Four of these hold a robot's deck, and all that stands on it, above the base plate.

- Distance between the plates: 128 mm, the same as the shoulders of four steel guide posts clamped between them.
- The base plate below is 10 mm thick, the deck above 4 mm. Each has a 6.6 mm hole on the spacer's axis, and is reached from its outer side only.
- Load: 400 N along the axis, push or pull, when someone shoves the robot at shoulder height.
- Room: 20 mm round the axis. Beyond that lie the edge of a castor's well and the castor itself.
- Dry indoor air.
- Quantity: 240 a year.

Both plates can only be screwed from outside, so the spacer needs a thread in each end. The 6.6 mm holes suit M6.

Strength hardly matters. A 16 mm bar with an M6 hole has 173 mm² left, and 400 N makes 2.3 MPa. The diameter is there for 5 mm of wall round the thread and a broad face on each plate. It stays well inside the 20 mm of room.

The threads are 15 mm deep, with 4 mm more of drilled hole, so screws through a 10 mm and a 4 mm plate both find enough grip and neither bottoms. Both ends are alike, so it cannot be fitted upside down.

It is turned from aluminium bar, since facing the ends on a lathe sets the 128 mm that must agree with the posts. Both rims have a 0.5 mm chamfer.

CAD program (CadQuery, mm):

```python
"""Deck spacer."""

import cadquery as cq

PITCH = {3: 0.5, 4: 0.7, 5: 0.8, 6: 1}
LEAD_IN = 0.5
CHASSIS_Z, CHASSIS_T = 25, 10
CHASSIS_TOP = CHASSIS_Z + CHASSIS_T
DECK_Z = 163
SPACER_D = 16


def tapped_end(thread, deep):
    core = thread - PITCH[thread]
    return [(0, deep + 4 + 0.3 * core), (core, deep + 4), (core, deep), (thread, deep), (thread, 0)]


def both_ends(end, length):
    return end + [(d, length - z) for d, z in reversed(end)]


def pillar_profile(d, length, thread):
    """A round bar, chamfered, with a tapped hole in each end."""
    return both_ends(tapped_end(thread, 2.5 * thread) + [(d - 2 * LEAD_IN, 0), (d, LEAD_IN)], length)


profile = pillar_profile(SPACER_D, DECK_Z - CHASSIS_TOP, 6)

result = (
    cq.Workplane("XZ")
    .polyline([(d / 2, z) for d, z in profile])
    .close()
    .revolve(360, (0, 0), (0, 1))
)
```
